A 20 kg portable machine needs something to be set down on that also guards its fan cover from behind. Distances are rearward from the front face of the motor's front shield, which the cutter cover overhangs by 96 mm, below the motor axis, and to each side of it.

- Welded to the undersides of two steel brackets, 66.5 mm below the axis, from 60 to 120 mm back and from 32.5 to 67.5 mm to each side.
- The brackets' screw heads hang 7.6 mm below them, 41 mm to each side, with 12 mm washers. They must not touch the ground.
- The fan cover has a radius of 76 mm and ends at 275 mm. Its air holes lie within about 52 mm of the axis.
- At one setting the workpiece comes close in front, so nothing may reach ahead of 45 mm, end caps included.
- Load: 400 N when set down hard.
- Total length limit: 300 mm back.

1,500 a year, for workshop use.

One bent tube can do both jobs. Two legs run under the brackets, turn up behind the fan cover, and meet in an arch.

The tube is mild steel S235, 16 x 1.5 mm. With 200 N on each leg at the far end, 167 mm behind the bracket, the moment is 33 Nm and the stress 147 MPa, below the yield of 235 MPa. At 16 mm deep it also keeps the 7.6 mm screw heads off the ground.

The legs lie 58.5 mm to each side, which clears the washers by 3.5 mm and keeps them fully under the brackets. They start at 50.5 mm, which leaves 5 mm for rubber plugs.

The rear loop stands at 287 mm, so the tube clears the fan cover by 4 mm. Its arch has the same 58.5 mm radius, round the edge of the air holes, and hardly covers them. The upward bends have a radius of 38 mm, over twice the tube's diameter, so it bends without wrinkling. Powder coat finishes it.

The model, in CadQuery:

```python
"""Skid."""

import math

import cadquery as cq

FOOT_Z = -62.5
ANGLE_T = 4
SKID_D, SKID_WALL, SKID_Y, SKID_TO, SKID_BEND, SKID_ARCH = 16, 1.5, 58.5, 287, 38, 2
SKID_FROM = 50.5
SKID_Z = FOOT_Z - ANGLE_T - SKID_D / 2


def leg(y):
    """Points along one runner: front end, bend start, bend middle, bend end, arch foot."""
    sag = SKID_BEND * (1 - math.sqrt(0.5))
    return [
        cq.Vector(SKID_FROM, y, SKID_Z),
        cq.Vector(SKID_TO - SKID_BEND, y, SKID_Z),
        cq.Vector(SKID_TO - sag, y, SKID_Z + sag),
        cq.Vector(SKID_TO, y, SKID_Z + SKID_BEND),
        cq.Vector(SKID_TO, y, SKID_ARCH),
    ]


a, b = leg(-SKID_Y), leg(SKID_Y)
path = cq.Wire.assembleEdges(
    [
        cq.Edge.makeLine(a[0], a[1]),
        cq.Edge.makeThreePointArc(a[1], a[2], a[3]),
        cq.Edge.makeLine(a[3], a[4]),
        cq.Edge.makeThreePointArc(a[4], cq.Vector(SKID_TO, 0, SKID_ARCH + SKID_Y), b[4]),
        cq.Edge.makeLine(b[4], b[3]),
        cq.Edge.makeThreePointArc(b[3], b[2], b[1]),
        cq.Edge.makeLine(b[1], b[0]),
    ]
)

result = (
    cq.Workplane("YZ", origin=(SKID_FROM, -SKID_Y, SKID_Z))
    .circle(SKID_D / 2)
    .circle(SKID_D / 2 - SKID_WALL)
    .sweep(path)
)
```
